This part closes the top of a quadcopter's body and ties its four arm brackets together. Datum: body centre, x across, y aft.

- Brackets: on the 45° diagonals, 62 mm wide, M5 threads 202 and 260 mm out, 24 mm either side.
- Beams: M4 threads at x ±106, y 0 and ±87; and at x ±62, y ±204.
- Tank above: M5 screws from below at x ±80, y ±56. Its foam ring, 192 (x) by 168 mm outside, must land all round.
- Four plugs, 26 by 13 mm, go in from above at x ±32, y 20 and 50.
- Sling post: 11 mm spigot at (0, −138).
- Cable grommets for 25 mm holes: (28, −118) and (0, 118).
- Electronics pads, 56×40 mm: (0, −174), (±40, 162).

Full lift pushes 3.4 kN inward along each diagonal. The post adds 540 N sideways and 300 N down. Outdoor use with fertiliser. 300 a year.

The loads lie almost wholly in the plane, so a flat plate does the job. I take 3 mm 6061-T6, laser cut and anodised; at 300 a year a blanking tool isn't worth buying.

At a bracket, 62 mm less two 5.5 mm holes leaves about 155 mm², so 3.4 kN gives 22 MPa. The plugs need a wide hatch. I make it 124 by 140 mm with 20 mm corners, which leaves the foam 34 mm of land at the sides and 14 mm at the ends. Beside it run two strips 54 mm wide. Two diagonals together push 4.8 kN through them, about 16 MPa at the beam screws.

The outline follows the loads: an ear along each diagonal, a tongue at nose and tail, and notches between. The edges of outline and hatch are chamfered 0.3 mm, since hands and leads pass there. The post's hole is 11.3 mm, close enough to hold it sideways.

CAD program (build123d, mm):

```python
"""Upper deck."""

import math
from build123d import *

ARMS = [("near left", -135, 1, 8), ("near right", -45, -1, -2), ("far right", 45, 1, 47), ("far left", 135, -1, -2)]
CLEAR = {3: 3.4, 4: 4.5, 5: 5.5, 6: 6.6, 8: 9.0}
DECK_T = 3.04
DECK_BREAK = 0.3
DECK_X, DECK_Y, DECK_END_X, DECK_WAIST_Y, DECK_WAIST_R = 116, 214, 98, 110, 20
BEAM_SCREW = 10
SIDE_SCREWS, CROSS_SCREWS = (-87, 0, 87), (-62, 62)
ENTRY_D, ENTRY_AT = 25, {"Front grommet": (28, -118), "Rear grommet": (0, 118)}       # the avionics' plugs pass these holes, and slit grommets then close them
POST_Y = 138
POST_SPIGOT = 11
SLING_POST_PLAY = 0.3
TANK_SCREWS = [(x, y) for x in (-80, 80) for y in (-56, 56)]
HATCH = (124, 140, 20)
BLOCK_W = 62
BLOCK_R1 = 276
BLOCK_SCREWS = [(r, v) for r in (202, 260) for v in (-24, 24)]


def rounded_outline(corners):
    """A face from corners (x, y, radius)."""
    with BuildSketch() as s:
        Polygon(*[c[:2] for c in corners], align=None)
        for x, y, r in corners:
            if r:
                fillet(s.vertices().sort_by_distance((x, y, 0))[0], r)
    face = s.face()
    return face if face.normal_at().Z > 0 else -face


def quartered(corners):
    """A whole outline from the corners of its first quadrant, listed from +x to +y."""
    half = corners + [(-x, y, r) for x, y, r in reversed(corners)]
    return half + [(x, -y, r) for x, y, r in reversed(half)]


def on_diagonal(r, v, angle=45):
    c, s = math.cos(math.radians(angle)), math.sin(math.radians(angle))
    return r * c - v * s, r * s + v * c


HOLDER_SCREWS = [on_diagonal(r, v, a) for _, a, _, _ in ARMS for r, v in BLOCK_SCREWS]
BEAM_SCREWS = [(s * (DECK_X - BEAM_SCREW), y) for s in (-1, 1) for y in SIDE_SCREWS] + [(x, s * (DECK_Y - BEAM_SCREW)) for s in (-1, 1) for x in CROSS_SCREWS]


def deck_outline():
    side, tip = BLOCK_W / 2, BLOCK_R1 - 4
    slant = side * math.sqrt(2)
    return rounded_outline(quartered([(DECK_X, DECK_WAIST_Y, DECK_WAIST_R), (DECK_WAIST_Y + slant, DECK_WAIST_Y, 3), (*on_diagonal(tip, -side), 4), (*on_diagonal(tip, side), 4),
                                      (DECK_END_X, DECK_END_X + slant, 4), (DECK_END_X, DECK_Y, 4)]))


def deck_rims(face):
    """The edges that a hand or a lead meets: the outline and the windows."""
    return [wire for wire in face.wires() if len(wire.edges()) > 1]


def upper_deck_blank():
    with BuildSketch() as s:
        add(deck_outline())
        with Locations(HOLDER_SCREWS + TANK_SCREWS):
            Circle(CLEAR[5] / 2, mode=Mode.SUBTRACT)
        with Locations(BEAM_SCREWS):
            Circle(CLEAR[4] / 2, mode=Mode.SUBTRACT)
        with Locations(*ENTRY_AT.values()):
            Circle(ENTRY_D / 2, mode=Mode.SUBTRACT)
        with Locations((0, -POST_Y)):
            Circle((POST_SPIGOT + SLING_POST_PLAY) / 2, mode=Mode.SUBTRACT)
        RectangleRounded(*HATCH, mode=Mode.SUBTRACT)
    return s.face()


blank = upper_deck_blank()

with BuildPart() as p:
    extrude(blank, DECK_T)
    chamfer([e for face in p.faces().filter_by(Plane.XY) for wire in deck_rims(face) for e in wire.edges()], DECK_BREAK)

result = p.part
```
